- Joins one dome wall segment to the next along an upright seam, from inside.
- Datum: dome axis and hall floor; points are radius / height in mm.
- The wall is 6 mm ABS. Its outside passes 2,520 / 1,980, 2,850 / 2,240, a groove at 2,820 / 2,335, 3,000 / 3,350 (arc of 3,800 mm radius) and 2,831 / 4,470, then turns into the roof. Ribs bulge out along the seam at foot and shoulder: up to 30 mm at the shoulder, and more at the foot, where the rib bridges the groove and passes 2,915 / 2,335.
- The next segment is met face to face, with M8 bolts at 2,680 / 2,155, at 2,640 / 4,500, and 48 mm inside the wall's 3,800 mm arc (not the ribs) at six heights from 2,560 to 4,310.
- It starts at the deck, at 1,980 mm height. Stay outside a radius of 2,400 mm, where a frame stands.
- About 0.5 kN passes across a seam.
- 32 a year, indoors.

Seen from the side this is a flat, curved strip, so it is cut with a router from 12 mm ABS V0 sheet and needs no mould. A laser would melt and char so thick a sheet, and the fumes are poisonous. The same plastic as the wall bonds well to it and grows with it when the dome warms up.

The outer edge copies the wall's inside along the seam, ribs included, less 0.14 mm for the glue. It has no notch for the groove, which the lower rib bridges. The 12 mm thickness gives the glue line its width. The strip is about 80 mm deep at the widest part of the dome. That puts the bolts 42 mm from the glued edge, with room for a socket beside the wall, and leaves 38 mm to the free edge.

Eight 9 mm holes take the bolts. The foot ends at the deck, and the head runs in under the roof to a radius of 2,490 mm. At its foot the free edge is at 2,440 mm, clear of the frame.

The model, in build123d:

```python
"""Short rib flange, drawn lying flat: x is the radius from the dome's axis, y the height above the hall floor (the z of the profiles below)."""

from functools import cache
from math import sqrt
from typing import NamedTuple
from build123d import *

class Tube(NamedTuple):
    """A stock hollow section; a round one has no height."""

    w: float
    h: float | None
    wall: float


METRIC = {3: (0.5, 3.4, 5.5, 2.5), 4: (0.7, 4.5, 7, 3), 5: (0.8, 5.5, 8.5, 4), 6: (1, 6.6, 10, 5), 8: (1.25, 9, 13, 6), 10: (1.5, 11, 16, 8), 12: (1.75, 13.5, 18, 10), 16: (2, 17.5, 24, 14), 20: (2.5, 22, 30, 17)}
BOND = 0.14  # glue line under a flange of the shell, and the sealing tape under the roof's edge
HEAD_Z = 1570
YOKE_H = 100
PAD_T = 25
CROWN_TUBE = Tube(100, 180, 5)
RADIAL_TUBE = Tube(60, 100, 4)
GIRDER_Z = HEAD_Z + YOKE_H + PAD_T
FRAME_Z = GIRDER_Z + CROWN_TUBE.h
DECK_Z, DECK_T = FRAME_Z + RADIAL_TUBE.h, 5
FLOOR_Z = DECK_Z + DECK_T
DOME_R, DOME_Z, WALL_ARC, WALL = 3000, 3350, 3800, 6
BAND_R, BAND_Z, SKIRT_MID, GROOVE_LIP, GROOVE_FLOOR, GROOVE_TOP = 2520, 1990, (2700, 2100), (2850, 2240), (2820, 2335), 2410
SHOULDER_Z, SHOULDER_R, CREASE_R, CROWN_Z = 4470, 150, 50, 5090
RIB_H = 30
RIB_BEND = 130
RIB_FOOT, RIB_SKIRT, RIB_KNEE, RIB_SHOULDER, RIB_HEAD = (2490, 1985), (2712, 2082), (2890, 2235), (2855, 4495), (2600, 4552)  # the crest; its ends sink into the wall
SHORT_RIB_TIP, SHOULDER_RIB_TIP, RIB_RUN = (2960, 2950), (2915, 4090), 0.06  # a short rib follows that share of a long one's arc, then fades
SEAM_T, SEAM_W, SEAM_BOLT_IN = 12, 80, 48  # flanges
SEAM_FOOT, SEAM_KNEE, SEAM_SHOULDER, SEAM_HEAD = (2440, FLOOR_Z), (2740, 2290), (2770, 4400), (2490, 4525)  # a wall flange's free edge
SEAM_BOLT_Z, SKIRT_BOLT, SHOULDER_BOLT = range(2560, 4400, 350), (2680, 2155), (2640, 4500)


def wall_r(z):
    """The outside radius of the barrel at that height."""
    return DOME_R - WALL_ARC + sqrt(WALL_ARC**2 - (z - DOME_Z) ** 2)


ROOF_ARC = (wall_r(SHOULDER_Z) ** 2 + (CROWN_Z - SHOULDER_Z) ** 2) / (2 * (CROWN_Z - SHOULDER_Z))
WALL_BOLTS = [SKIRT_BOLT, *[(wall_r(z) - SEAM_BOLT_IN, z) for z in SEAM_BOLT_Z], SHOULDER_BOLT]


def upward(edges):
    """The edges of a profile drawn as (x, z), in order and each running up."""
    return [e if (e @ 1).Y > (e @ 0).Y else e.reversed() for e in sorted(edges, key=lambda e: (e @ 0.5).Y)]


def corners(outline, *points):
    return [outline.vertices().sort_by_distance((*p, 0))[0] for p in points]


def grown(profile, out):
    """All that lies between the dome's axis and a profile moved outward by out."""
    rows = [[edge @ t + (edge % t).rotate(Axis.Z, -90) * out for t in (0, 0.5, 1)] for edge in profile]
    with BuildSketch() as outline:
        with BuildLine():
            for edge, points in zip(profile, rows):
                Line(points[::2]) if edge.geom_type == GeomType.LINE else ThreePointArc(points)
            Polyline(rows[0][0], (0, rows[0][0].Y), (0, rows[-1][-1].Y), rows[-1][-1])
        make_face()
    return outline.sketch


@cache
def dome_profile():
    """The outside of the dome as (x, z), from below the rim to the crown: skirt, groove, barrel, shoulder, roof."""
    foot, lip, shoulder = (BAND_R, FRAME_Z - 200), (wall_r(GROOVE_TOP), GROOVE_TOP), (wall_r(SHOULDER_Z), SHOULDER_Z)
    with BuildSketch() as outline:
        with BuildLine():
            Polyline((0, CROWN_Z), (0, foot[1]), foot, (BAND_R, BAND_Z))
            ThreePointArc((BAND_R, BAND_Z), SKIRT_MID, GROOVE_LIP)
            Polyline(GROOVE_LIP, GROOVE_FLOOR, lip)
            ThreePointArc(lip, (DOME_R, DOME_Z), shoulder)
            RadiusArc(shoulder, (0, CROWN_Z), -ROOF_ARC)
        make_face()
        fillet(corners(outline, (BAND_R, BAND_Z), GROOVE_LIP, GROOVE_FLOOR, lip), CREASE_R)
        fillet(corners(outline, shoulder), SHOULDER_R)
    return upward(e for e in outline.edges() if (e @ 0.5).X > 1 and (e @ 0.5).Y > foot[1] + 1)


@cache
def rib_crests(long):
    """The ribs of one seam: a long one from the band to the roof, or a short one over the skirt and another over the shoulder."""
    with BuildSketch() as outline:
        with BuildLine():
            ThreePointArc(RIB_FOOT, RIB_SKIRT, RIB_KNEE)
            ThreePointArc(RIB_KNEE, (DOME_R + RIB_H, DOME_Z), RIB_SHOULDER)
            Polyline(RIB_SHOULDER, RIB_HEAD, (0, DOME_Z), RIB_FOOT)
        make_face()
        fillet(corners(outline, RIB_KNEE, RIB_SHOULDER), RIB_BEND)
    skirt, knee, barrel, shoulder, roof = crest = upward(e for e in outline.edges() if (e @ 0.5).X > BAND_R)
    if long:
        return [crest]
    low, high = (Edge.make_three_point_arc(*[barrel @ (start + RIB_RUN * t) for t in (0, 0.5, 1)]) for start in (0, 1 - RIB_RUN))
    return [[skirt, knee, low, Edge.make_tangent_arc(low @ 1, low % 1, SHORT_RIB_TIP)], upward([Edge.make_tangent_arc(high @ 0, -(high % 0), SHOULDER_RIB_TIP), high, shoulder, roof])]


def seam_section(long, out):
    """The dome's half section through the crests of a seam's ribs."""
    with BuildSketch() as section:
        for profile in (dome_profile(), *rib_crests(long)):
            add(grown(profile, out))
    return section.sketch


long = False
foot = FLOOR_Z
holes = WALL_BOLTS

with BuildSketch() as room:
    with BuildLine():
        Polyline(SEAM_SHOULDER, SEAM_HEAD, (SEAM_HEAD[0], CROWN_Z), (0, CROWN_Z), (0, FLOOR_Z), SEAM_FOOT, SEAM_KNEE)
        ThreePointArc(SEAM_KNEE, (DOME_R - WALL - SEAM_W, DOME_Z), SEAM_SHOULDER)
    make_face()
    fillet(corners(room, SEAM_KNEE, SEAM_SHOULDER), SHOULDER_R)
with BuildPart() as flange:
    with BuildSketch():
        add(seam_section(long, -WALL - BOND))
        add(room.sketch, mode=Mode.SUBTRACT)
        Rectangle(2 * DOME_R, foot, align=(Align.MIN, Align.MIN), mode=Mode.SUBTRACT)
        with Locations(*holes):
            Circle(METRIC[8][1] / 2, mode=Mode.SUBTRACT)
    extrude(amount=SEAM_T, dir=(0, 0, 1))

result = flange.part
```
